Design the motor pinion for one wrist axis of a robot. It drives a 52-tooth wheel of module 2, 20° pressure angle, at a centre distance of 78 mm. The wheel is tempered steel, not hardened.

From the motor shaft's shoulder:
- Shaft: Ø19, 38 long, with a 6 mm key and an M6 thread in its end.
- Wheel's teeth: 48 to 62.
- Another wheel, Ø108, on the same axis as the first, starts at 66.

Pinion and motor go in together through an Ø63 opening. The motor gives 8 N m, 20 at peak, in both directions, at about 3,700 rpm. The gears run in grease. We can hob, broach and grind bores, but not grind teeth. 400 a year.

The centre distance leaves 26 teeth: 2 × (52 + 26) / 2 = 78. The tip circle is then Ø56 and passes the opening.

Hardening after cutting would warp teeth that we can't grind. So the blank is turned from tempered 42CrMo4, its bore is ground, and the teeth are hobbed last on that bore. At 20 N m the tooth force is 770 N, and the flank pressure 475 × √(770 / (14 × 52) × 1.5) = 600 MPa, where the steel bears 750.

The teeth run from 47 to 63, 1 mm past the wheel on each side and 3 mm short of the next one. They lie beyond the shaft's end, so a hub of Ø34 carries them out there, thin enough for the hob to run out over it. Bore and keyway go right through, which suits grinding and broaching. A washer and a long M6 screw close the open end.

The part in CadQuery (millimetres):

```python
"""J5 pinion."""

import math
import cadquery as cq


def polar(radius, angle):
    return radius * math.cos(math.radians(angle)), radius * math.sin(math.radians(angle))


EDGE = 0.5  # chamfer on turned edges; the castings' small fillets and the gears' root radii are left out
BACKLASH = 0.06  # of the module, on each gear
SHAFT, KEY = 19, 6
SHAFT_SHOULDER = 8
WRIST_MOTOR_Y = -126
MODULE, COUNT = 2, 26
PITCH = MODULE * COUNT / 2
TIP = MODULE * (COUNT + 2)
WHEEL_Y, WHEEL_WIDTH = -182, 14  # rear face of the wheel
PINION_END = WRIST_MOTOR_Y - SHAFT_SHOULDER - WHEEL_Y + WHEEL_WIDTH + 1
HUB, HUB_END = 34, PINION_END - WHEEL_WIDTH - 2


def flank(radius):
    """Half the angle that an involute tooth of 20 degrees covers at that radius."""
    roll = [math.acos(min(1, PITCH * math.cos(math.radians(20)) / r)) for r in (PITCH, radius)]
    width = MODULE * (math.pi / 2 - BACKLASH)
    return math.degrees(width / 2 / PITCH + (math.tan(roll[0]) - roll[0]) - (math.tan(roll[1]) - roll[1]))


def tooth_points():
    """For each tooth, the points up one flank and down the other."""
    root, top = PITCH - 1.25 * MODULE, PITCH + MODULE
    start = PITCH * math.cos(math.radians(20))
    radii = [root, start, (start + top) / 2, top]
    return [[polar(r, 360 * k / COUNT + side * flank(r)) for side in (-1, 1) for r in radii[::-side]]
            for k in range(COUNT)]


def hob(start, end):
    points = tooth_points()
    sketch = cq.Workplane("XY", origin=(0, 0, start)).circle(TIP / 2 + 1).moveTo(*points[-1][-1])
    for tooth in points:
        sketch = (
            sketch.lineTo(*tooth[0])
            .lineTo(*tooth[1])
            .threePointArc(tooth[2], tooth[3])
            .lineTo(*tooth[4])
            .threePointArc(tooth[5], tooth[6])
            .lineTo(*tooth[7])
        )
    return sketch.close().extrude(end - start)


# DIN 6885 keyway in a hub
keyway_top = SHAFT / 2 + 2.8
keyway = cq.Workplane("XY").box(keyway_top, KEY, PINION_END, centered=(False, True, False))

pinion = (
    cq.Workplane("XY", origin=(0, 0, HUB_END))
    .circle(TIP / 2)
    .extrude(PINION_END - HUB_END)
    .edges("%CIRCLE")
    .chamfer(EDGE)
    .faces("<Z")
    .workplane()
    .circle(HUB / 2)
    .extrude(HUB_END)
    .faces("<Z")
    .workplane()
    .hole(SHAFT)
    .faces("<Z")
    .edges()
    .chamfer(EDGE)
    .faces(">Z")
    .edges(cq.selectors.RadiusNthSelector(0))
    .chamfer(EDGE)
    .cut(hob(HUB_END, PINION_END))
    .cut(keyway)
)

result = pinion
```
